A drone's boom hangs under its wing from two metal pieces on a 22 mm carbon tube, and with two booms that takes 240 pieces a year. Each is bonded round the tube; an M5 bolt comes down from the wing, square to the tube, through an 8 mm spacer that seats 28 mm above the tube's axis. A hand pressing on the tail pulls one piece down with about 300 N, and rotor thrust presses it up; damp air reaches the joint between metal and carbon.

The carbon tube must not be drilled where it bends most, so the piece grips it as a closed ring, 29 mm outside and 12 mm long. The bore is 22.2 mm, which leaves 0.1 mm all round for epoxy. The bond covers about 830 mm², so 300 N is under 0.4 MPa.

A neck 16 mm wide rises from the ring to the spacer. It is tapped M5 from the top right into the bore, which gives nearly 17 mm of thread. Fillets of 5.5 mm lead the pull from neck to ring. The ring's two sides, 3.4 × 12 mm each, see about 4 MPa in plain tension.

The outline is the same through the thickness, so it is milled from 6061 flat bar, and the thread is drilled and tapped in a jig. In damp air the aluminium would corrode against the carbon, so the epoxy must part them all round. The 0.1 mm gap alone does not ensure this: nothing centres the ring, and it can settle on the tube until the two touch. Glass beads of 0.05 to 0.07 mm must therefore be stirred into the epoxy to hold them apart.

CAD program (build123d, mm):

```python
"""Hard point."""

from build123d import *

GLUE = 0.2
BOOM_Z = 380
BOOM_TUBE = (22, 20)
HARD_POINT_D, HARD_POINT_T, HARD_POINT_NECK, HARD_POINT_TOP = 29, 12, 16, 408

top = HARD_POINT_TOP - BOOM_Z
with BuildPart() as point:
    with BuildSketch() as outline:
        Circle(HARD_POINT_D / 2)
        Rectangle(HARD_POINT_NECK, top, align=(Align.CENTER, Align.MIN))
        fillet([v for v in outline.vertices() if 5 < v.Y < top - 1], 5.5)
        Circle((BOOM_TUBE[0] + GLUE) / 2, mode=Mode.SUBTRACT)
    extrude(amount=HARD_POINT_T / 2, both=True)
    with Locations(Pos(0, top, 0) * Rot(-90, 0, 0)):
        Hole(5 / 2, top)  # M5

result = point.part
```
